When power fails, a solenoid valve in a vacuum line shuts and lets air into the pump behind it. That air enters through this nipple, which also holds down the cover over the valve's mains wiring.

- The cover has an 8.2 mm hole, and the nipple bears on its outer face.
- The valve's core ends 9 mm below that face, with an M8 thread 12 mm deep and an air passage beyond.
- The valve's disc needs 0.05 s to seat (10 mm at 200 mm/s). Little air may enter before then.
- The cover must not come off without a tool.
- The cover is a brittle laminate, 5 mm thick. It stands on its rim, which is 100 mm across inside, and nothing supports its middle.
- Clean room air, 10 to 35 °C.
- 120 a year.

A screw with a hole through it can clamp the cover and meter the air. It is turned from C360 brass, which cuts freely and suits a fine drilled hole.

The M8 stud is 19 mm long: 9 mm bridge the gap and 10 mm engage in the core, 2 mm short of the thread's end. A 22 mm collar spreads the clamping force on the laminate, but nothing stops the nipple from bending the cover into the 4 mm of air between it and the core. At 10 N m, which a hand easily gives a 6 mm key, the collar would press with about 5 kN and bend the laminate to over 250 MPa at its hole; it breaks at some 100 MPa. The drawing therefore calls for 1 N m by torque wrench: that gives about 0.5 kN and some 45 MPa, which leaves room for friction that varies. Strong fingers can undo so light a torque by the collar, smooth as it is, so the drawing also calls for low-strength thread locker on the stud, clear of the hole at its tip. That lets go at some 5 N m; a medium-strength one can hold beyond the 10 N m or so that twists off the hollow stud at its relief groove.

The throttle is a hole of 1 mm, 4 mm long, at the stud's tip. Air at the speed of sound passes about 0.2 L/s per mm², so 0.79 mm² admits at most 0.16 L/s, or 8 mL in the 0.05 s. Behind it the bore is 4 mm. A 6 mm bore would leave almost no wall in the thread's relief groove, which is 6.1 mm across.

Collar and tip are round, and only a 6 mm hexagon inside the tip turns the nipple, so once the locker has set it takes a key. The hole runs 3 mm deeper than the hexagon, which gives the broach's chips room. Air enters through the same socket.

The part in CadQuery (millimetres):

```python
"""Vent nipple. It screws into the core and holds the cover over the mains, so it takes a hex key to undo."""

import math
import cadquery as cq

RUN = 0.05
RELIEF_DEPTH, RELIEF_WIDTH = 0.75, 2  # of the pitch
NIPPLE_COLLAR, NIPPLE_COLLAR_L = 22, 10
NIPPLE_TIP, NIPPLE_TIP_L = 12, 10
NIPPLE_THREAD, NIPPLE_THREAD_PITCH, NIPPLE_THREAD_L = 8, 1.25, 19
THROTTLE, THROTTLE_BORE, THROTTLE_L = 4, 1, 4
NIPPLE_KEY, NIPPLE_KEY_L, NIPPLE_MOUTH_L = 6, 6, 9


def hexagon(flats, z0, z1):
    return cq.Workplane("XY", origin=(0, 0, z0)).polygon(6, flats / math.cos(math.pi / 6)).extrude(z1 - z0)


def stud(d, pitch, length, shoulder, way):
    """The profile of an outside thread, from the relief at its shoulder to the chamfer at its tip."""
    r, step, relief = d / 2, RELIEF_DEPTH * pitch, RELIEF_WIDTH * pitch
    return [(x, shoulder + way * z) for x, z in ((r - step, 0), (r - step, relief), (r, relief + step), (r, length - step), (r - step, length))]


# notes for the drawing: tighten to 1 N m by torque wrench, as more can crack the cover;
# low-strength thread locker on the stud, clear of the throttle
tip, end = -NIPPLE_THREAD_L, NIPPLE_COLLAR_L + NIPPLE_TIP_L
piece = (
    cq.Workplane("XZ")
    .polyline([(0, 0), *stud(NIPPLE_THREAD, NIPPLE_THREAD_PITCH, NIPPLE_THREAD_L, 0, -1), (0, tip)])
    .close()
    .revolve(360, (0, 0, 0), (0, 1, 0))
    .faces(">Z").workplane()
    .circle(NIPPLE_COLLAR / 2)
    .extrude(NIPPLE_COLLAR_L)
    .faces(">Z").workplane()
    .circle(NIPPLE_TIP / 2)
    .extrude(NIPPLE_TIP_L)
    .faces(">Z").workplane()
    .hole(NIPPLE_KEY, NIPPLE_MOUTH_L)
    .cut(hexagon(NIPPLE_KEY + RUN, end - NIPPLE_KEY_L, end))
    .faces(">Z").workplane()
    .hole(THROTTLE, end - tip - THROTTLE_L)
    .faces(">Z").workplane()
    .hole(THROTTLE_BORE)  # the throttle lets the disc seat before air fills the body
)

result = piece
```
